The thumb of a powered hand turns about an axis x on this piece; z points to the back of the hand. In front, a fixed face stands at x = -9.25, with a 3 mm pin reaching to -5.3 for a bush 5 mm across and 4 long. Behind, a 4 mm drive spigot enters from 20.7 to 13.5, cross-drilled 1.5 mm at 17.2; a nut turns with it from 21.4 on.

The thumb's root has a mounting land 7 mm wide. In x, z it runs from (3.5, -3.9) to (9.2, -14.6), with an M2.5 screw square to it at (7.3, -11.0). A thin cover sits at y = ±9.2, on 5.5 mm eyelets across the origin.

A fixed ledge at z = 4.5, ahead of x = -7.7, must stop the swing at +5° and -90°. The drive slips at 1.5 N m; the thumb presses with 35 N. 300 a year.

The piece ties two pivots, a stop and the thumb's root together, and their angles must agree. I mill it from 7075-T6, with both pivot bores in line, and anodise it.

The body is 9 mm wide. The front bore is 5 mm for the bush and the rear one 4 mm for the spigot. A 1.5 mm cross hole takes the drive: 1.5 N m on a 4 mm spigot is 375 N at each side.

The thumb's land lies on a sloping seat. A lip hooks over the end of the land, so the root can't turn about its single screw, which engages 4.1 mm of thread.

The first 1.7 mm of the nose is cut back to 4.12 mm above the axis. Turned by 5°, its edge rises to 4.5 mm and meets the ledge; at -90° the uncut part of its side meets it. The stop needs no extra piece.

An 8 mm cross boss, 18.2 mm long, carries the cover's eyelets.

The part in FreeCAD (millimetres):

```python
"""Thumb carrier."""

import math
import FreeCAD as App
import Part
from FreeCAD import Vector

SWING_RANGE = (-90, 5)
THUMB_AT, THUMB_LEAN = (14.4, 0, -26.5), 62  # the thumb's spindle on its carrier
TAPPED = 6
BLOCK_TAIL = -25
LAND_TOP = 1
THUMB_SCREW_X = -17
THUMB_SEAT_FRONT = -13
CARRIER_HALF, CARRIER_NOSE, CARRIER_TAIL, CARRIER_BOSS_D, CARRIER_BOSS_HALF = 4.5, -9, 20.7, 8, 9.1
SWING_SPIGOT_D = 4
CROSS_PIN_X = 17.2
CROSS_PIN = (1.5, 8, 0.3)
NOSE_STEP_X = -7.3
NOSE_R = CARRIER_HALF * (1 - math.sin(math.radians(SWING_RANGE[1]))) / math.cos(math.radians(SWING_RANGE[1]))
PIVOT_BUSH = (3, 5, 4)  # sintered bush, ISO 2795, in a 5 H7 seat, where its bore closes to 3 H7; the depth to which it is pressed sets the carrier's end float
EYELET_D = 5.5
X, Y, Z = Vector(1, 0, 0), Vector(0, 1, 0), Vector(0, 0, 1)


def outline(corners, origin, across):
    """A polygon whose corners are rounded where they name a radius. It stands upright on the direction across."""
    points = [origin + across * c[0] + Z * c[1] for c in corners]
    ends, arcs = [], []
    for i, c in enumerate(corners):
        p = points[i]
        if len(c) == 2:
            ends.append((p, p))
            arcs.append(None)
            continue
        back = (points[i - 1] - p).normalize()
        ahead = (points[(i + 1) % len(points)] - p).normalize()
        half = back.getAngle(ahead) / 2
        reach = c[2] / math.tan(half)
        middle = p + (back + ahead).normalize() * (c[2] / math.sin(half) - c[2])
        a, b = p + back * reach, p + ahead * reach
        ends.append((a, b))
        arcs.append(Part.Arc(a, middle, b).toShape())
    edges = []
    for i, arc in enumerate(arcs):
        edges.append(Part.LineSegment(ends[i - 1][1], ends[i][0]).toShape())
        if arc:
            edges.append(arc)
    return Part.Face(Part.Wire(edges))


def bore(place, d, start, end):
    """A hole along the z of a place."""
    return Part.makeCylinder(d / 2, end - start, place.multVec(Z * start), place.Rotation.multVec(Z))


TO_X = App.Placement(Vector(), App.Rotation(Y, 90))
ON_CARRIER = App.Placement(Vector(*THUMB_AT), App.Rotation(Y, THUMB_LEAN))
CARRIER_SCREW = ON_CARRIER * App.Placement(Vector(THUMB_SCREW_X, 0, LAND_TOP), App.Rotation())


def seat(x, z):
    v = ON_CARRIER.multVec(Vector(x, 0, z))
    return v.x, v.z


h = CARRIER_HALF
side = [(CARRIER_NOSE, h), (CARRIER_NOSE, -h), (-3, -h), (*seat(BLOCK_TAIL - 0.05, -2.5), 0.3), (*seat(BLOCK_TAIL - 0.05, LAND_TOP), 1.55),
        (*seat(THUMB_SEAT_FRONT, LAND_TOP), 0.5), (*seat(THUMB_SEAT_FRONT, 9), 2), (17, -h, 1.55), (CARRIER_TAIL, -h), (CARRIER_TAIL, h)]
nose = [(h + 1, NOSE_R), (-NOSE_R, NOSE_R, NOSE_R - 0.02), (-NOSE_R, -0.5), (-h, -2.5), (-h - 1, -2.5), (-h - 1, h + 1), (h + 1, h + 1)]

body = outline(side, Vector(0, -h, 0), X).extrude(Y * (2 * h))
boss = Part.makeCylinder(CARRIER_BOSS_D / 2, 2 * CARRIER_BOSS_HALF, Vector(0, -CARRIER_BOSS_HALF, 0), Y)
body = body.fuse(boss).removeSplitter()

for tool in (
    Part.makeCylinder(EYELET_D / 2, 20, Vector(0, -10, 0), Y),
    bore(TO_X, PIVOT_BUSH[1], CARRIER_NOSE, 0),
    bore(TO_X, SWING_SPIGOT_D, 0, CARRIER_TAIL),
    outline(nose, Vector(CARRIER_NOSE, 0, 0), Y).extrude(X * (NOSE_STEP_X - CARRIER_NOSE)),  # two stop faces
    Part.makeCylinder(CROSS_PIN[0] / 2, 2 * h, Vector(CROSS_PIN_X, -h, 0), Y),
    bore(CARRIER_SCREW, 2.5, -1, TAPPED),
):
    body = body.cut(tool)

result = body.removeSplitter()
Part.show(result)
```
